Three feeder cables cross over a bare neutral strap on the way to their lugs, and an insulating cover has to lie between. Datum: the middle of the strap's top face.

The strap runs along x, 35 mm wide and 6 mm thick. A tongue of the same width leaves it toward +y at x = 0, with 3 mm radii at its root. The moulded base under it has its floor at z = -8.5, 2.5 mm thick, with four slots through it at x = ±50: 10.4 mm long, from y = ±17 to ±20.

Neutral insulators begin at x = ±82. Low walls on the base, in line with x = ±27 and ±78, part the lugs and begin at y = 24. The live bus bars under the outer lugs end at y = 47, with their inner edges at x = ±36.5. The cables, up to 17.3 mm across the bare conductor and about 22 mm over the insulation, pass at x = 0 and ±54, with their undersides about 3.5 mm above the strap at the least. Surface paths between the lugs' zones should be long. Dry rooms; 4,000 a year.

A shallow lid, open below, covers the strap without any screw near the cables. I mould it in flame-retardant polycarbonate, because its short snap legs have to bend a good deal.

It is 162 mm long, 1 mm clear of the insulator at each end, and 41 mm wide. The 2 mm lid lies on the strap, and its side walls reach 8.5 mm down to the base's floor, 1 mm away from the strap's edges. On the +y side the wall is left out over 41 mm: the 35 mm tongue and its two 3 mm radii.

Four legs go through the slots and catch under the floor. Each bends 0.8 mm: 1.5 x 1.5 x 0.8 / 11.35² = 1.4% strain, for the moment of fitting only. The mould reaches the barbs past the lid's edges, so it needs no slides.

On top, four ribs 6 mm high continue the line of the base's walls. Each adds 12 mm to a surface path that climbs it, but ends 2 mm short of the lid's edges, so a path along an edge goes round it and gains nothing. The paths are long enough without the ribs: from a live bar's end to the strap's edge it is 47 - 17.5 = 29.5 mm, where panelboards need 19 mm (3/4 in) at 120 V, and from one line's bar to the other's 2 x 36.5 = 73 mm, where they need 32 mm (1 1/4 in) at 240 V. They stand beside the cables, not under them.

The part in build123d (millimetres):

```python
"""Strap cover. The neutral strap's upper insulator, under the feeder cables. z = 0 lies on the strap."""

from math import radians, tan
from build123d import *

UP = (Align.CENTER, Align.CENTER, Align.MIN)
SIDES = (-1, 1)
OVERRUN = 2  # of a cut, past the face that it opens
WALL = 2.5
DRAFT = 0.6
ROOT_R = 0.6
LID_T = 2
SNAP_T, SNAP_W, SNAP_PLAY = 1.5, 10, 0.2  # legs of the snap-on lids
SNAP_TIP, SNAP_NOSE, BARB, LEDGE_PLAY = 3.5, 1, 0.8, 0.35
BARB_WINDOW = (3, SNAP_W + 1.5)
BUS_W = 35
BUS_T = 6
POCKET_X = 27
LUG_BARRIER_X = 78
NEUTRAL_PLATE_R = 3
STRAP_COVER_L = 162
STRAP_COVER_W = 41
STRAP_SNAP_X, STRAP_SLOT_Y = 50, (17, 20)
STRAP_SNAP_L = BUS_T + 2 * WALL + LEDGE_PLAY


def block(xs, ys, z, high, draft=0, mode=Mode.ADD):
    """A wall, pad or pocket between two x and two y, which rises from z (or hangs, if high is negative) with draft."""
    wide, long, lean = abs(xs[1] - xs[0]), abs(ys[1] - ys[0]), abs(high) * tan(radians(draft))
    with Locations((sum(xs) / 2, sum(ys) / 2, z + high / 2)):
        Wedge(wide, abs(high), long, lean, lean, wide - lean, long - lean, rotation=(90 if high > 0 else -90, 0, 0), mode=mode)


def hollows(edges, low, high):
    """Of these edges, the hollow ones whose middles lie between two heights."""
    return edges.filter_by_position(Axis.Z, low - 0.01, high + 0.01).filter_by(lambda edge: edge.is_interior)


def inside_corners(part, z):
    """The hollow edges that lie at this height."""
    return hollows(part.edges().filter_by(Plane.XY), z, z)


def span(size, middle=0):
    return middle - size / 2, middle + size / 2


def handed(side, pair):
    return side * pair[0], side * pair[1]


def snap_leg(long):
    """Hangs from a lid at z = 0. Its barb points to -x, and catches an edge at x = 0, so far below."""
    lean, back = long * tan(radians(DRAFT)), SNAP_PLAY + SNAP_T
    tip = back - SNAP_TIP * tan(radians(DRAFT))
    with BuildPart() as leg:
        with BuildSketch(Plane.XZ):
            Polygon((SNAP_PLAY + lean, 0), (SNAP_PLAY, -long), (-BARB, -long), (-BARB, -long - BARB), (tip - SNAP_NOSE, -long - SNAP_TIP),
                    (tip, -long - SNAP_TIP), (back + lean, 0), align=None)
        extrude(amount=SNAP_W, both=True)
        block(span(4 * SNAP_T), span(SNAP_W), 0, -long - SNAP_TIP, DRAFT, Mode.INTERSECT)
    return leg.part


def barb_window(long):
    """The way through the lid by which the top of a snap leg's barb is moulded."""
    with BuildPart() as window:
        block((-BARB_WINDOW[0], SNAP_PLAY + (long + LID_T) * tan(radians(DRAFT))), span(BARB_WINDOW[1]), LID_T, -long - LID_T, DRAFT)
    return window.part


def snap_legs(places, long):
    for place in places:
        add(place * snap_leg(long))
        add(place * barb_window(long), mode=Mode.SUBTRACT)


STRAP_COVER_LEGS = [Pos(x, side * STRAP_SLOT_Y[1]) * Rot(0, 0, -side * 90) for x in span(2 * STRAP_SNAP_X) for side in SIDES]

edge, slit = STRAP_COVER_W / 2, SNAP_W / 2 + 2
with BuildPart() as cover:
    Box(STRAP_COVER_L, STRAP_COVER_W, LID_T, align=UP)
    for side in SIDES:
        for xs in (span(2 * (STRAP_SNAP_X - slit)), *[handed(s, (STRAP_SNAP_X + slit, STRAP_COVER_L / 2)) for s in SIDES]):
            block(xs, handed(side, (edge - LID_T, edge)), 0, -BUS_T - WALL, DRAFT)
        # Ribs in line with the lug barriers, which lengthen the creepage
        for x in (POCKET_X, LUG_BARRIER_X):
            block(span(SNAP_T, side * x), span(STRAP_COVER_W - 2 * LID_T), LID_T, BUS_T, DRAFT)
    fillet(inside_corners(cover, LID_T), ROOT_R)
    # Way out for the strap's tongue, and for the radii at its root
    block(span(BUS_W + 2 * NEUTRAL_PLATE_R), (0, edge + OVERRUN), -BUS_T - WALL, BUS_T + WALL, DRAFT, Mode.SUBTRACT)
    snap_legs(STRAP_COVER_LEGS, STRAP_SNAP_L)

result = cover.part
```
